- The deck of a roof robot carries a safety line. This brace takes the line's pull along the travel from the deck's edge down to the side frame.
- Datum: middle of the brace; x along travel, y inboard from the frame's inner face, z up from the deck's underside.
- Frame: three M6 screws from outside at x 0 and ±36, z −110. The frame's top edge there is at z −98.
- Deck: 5 mm plate from y 13 inboard. Two M6 screws of a bow handle come through it at x ±60, y 30.
- Load: 1 kN along x at deck level, either way, plus hand pulls on the handle.
- The inside of the frame is hard to reach with a spanner once the deck is on.
- Outdoors, 100 a year.

The load runs in the plane of the frame's face, so a flat web does the work and one fold joins it to the deck. I use 3 mm 5052, laser-cut and bent once.

The flange is 42 mm wide, which puts the handle screws 12 mm from its edge; the handle's pull then goes straight into the frame. A rail 20 mm deep and 270 mm long stiffens the flange. Below it the web narrows to a neck, 104 mm wide at the top and 96 mm at the foot, with 20 mm radii where it meets the rail.

At the screws, 1 kN × 110 mm = 110 N m. With the three nut holes taken out, the foot's section modulus is about 3,190 mm³, so the stress is 35 MPa. Holes for clinch nuts hold captive M6 threads on the inside, so the screws go in from outside alone.

The part in FreeCAD (millimetres):

```python
"""Deck gusset. Braces the deck along the travel, and leads its handle's load into the inner frame."""

import math

import FreeCAD as App
import Part
from FreeCAD import Vector

CLINCH = {5: (6.4, 8.7, 2), 6: (8.7, 11, 4)}  # self-clinching nuts: shank, body, height
FRAME_Y = 270
SHEET = 3
DECK_Z = 247
DECK_HANDLE_Y = 240
GUSSET_L, GUSSET_RAIL, GUSSET_NECK, GUSSET_FOOT, GUSSET_FLANGE = 270, 20, 52, 48, 42  # neck and foot: from the middle
GUSSET_Z, GUSSET_SCREWS = 137, (-36, 0, 36)
HANDLE_SPAN = 120


def outline(points):
    """A face through (x, y, z, corner radius)."""
    corners = []
    for i, (x, y, z, r) in enumerate(points):
        p = Vector(x, y, z)
        if not r:
            corners.append((p, None, p))
            continue
        u = (Vector(*points[i - 1][:3]) - p).normalize()
        v = (Vector(*points[(i + 1) % len(points)][:3]) - p).normalize()
        angle = u.getAngle(v) / 2
        trim = r / math.tan(angle)
        middle = p + (u + v).normalize() * (r / math.sin(angle) - r)
        corners.append((p + u * trim, middle, p + v * trim))
    edges = []
    for i, (start, middle, end) in enumerate(corners):
        edges.append(Part.LineSegment(corners[i - 1][2], start).toShape())
        if middle:
            edges.append(Part.Arc(start, middle, end).toShape())
    return Part.Face(Part.Wire(edges))


def holes(points, d, depth, direction):
    return [Part.makeCylinder(d / 2, depth, p, direction) for p in points]


half, low = GUSSET_L / 2, GUSSET_Z - 12 - DECK_Z
side = [(GUSSET_FOOT, low, 6), (GUSSET_NECK, -GUSSET_RAIL, 20), (half, -GUSSET_RAIL, 4), (half, -10, 0)]

# the section of the sheet, bent with the inside radius 4
section = [
    (GUSSET_FLANGE, 0, 0),
    (0, 0, 4 + SHEET),
    (0, -10, 0),
    (SHEET, -10, 0),
    (SHEET, -SHEET, 4),
    (GUSSET_FLANGE, -SHEET, 0),
]
angle = outline([(-half, y, z, r) for y, z, r in section]).extrude(Vector(GUSSET_L, 0, 0))
web = outline([(x, 0, z, r) for x, z, r in side + [(-x, z, r) for x, z, r in side[::-1]]]).extrude(Vector(0, SHEET, 0))
gusset = angle.fuse(web).removeSplitter()

handle = [Vector(s * HANDLE_SPAN / 2, FRAME_Y - DECK_HANDLE_Y, 0) for s in (-1, 1)]
screws = [Vector(x, 0, GUSSET_Z - DECK_Z) for x in GUSSET_SCREWS]
gusset = gusset.cut(holes(handle, 7, SHEET, Vector(0, 0, -1)) + holes(screws, CLINCH[6][0], SHEET, Vector(0, 1, 0)))

result = gusset
Part.show(result)
```
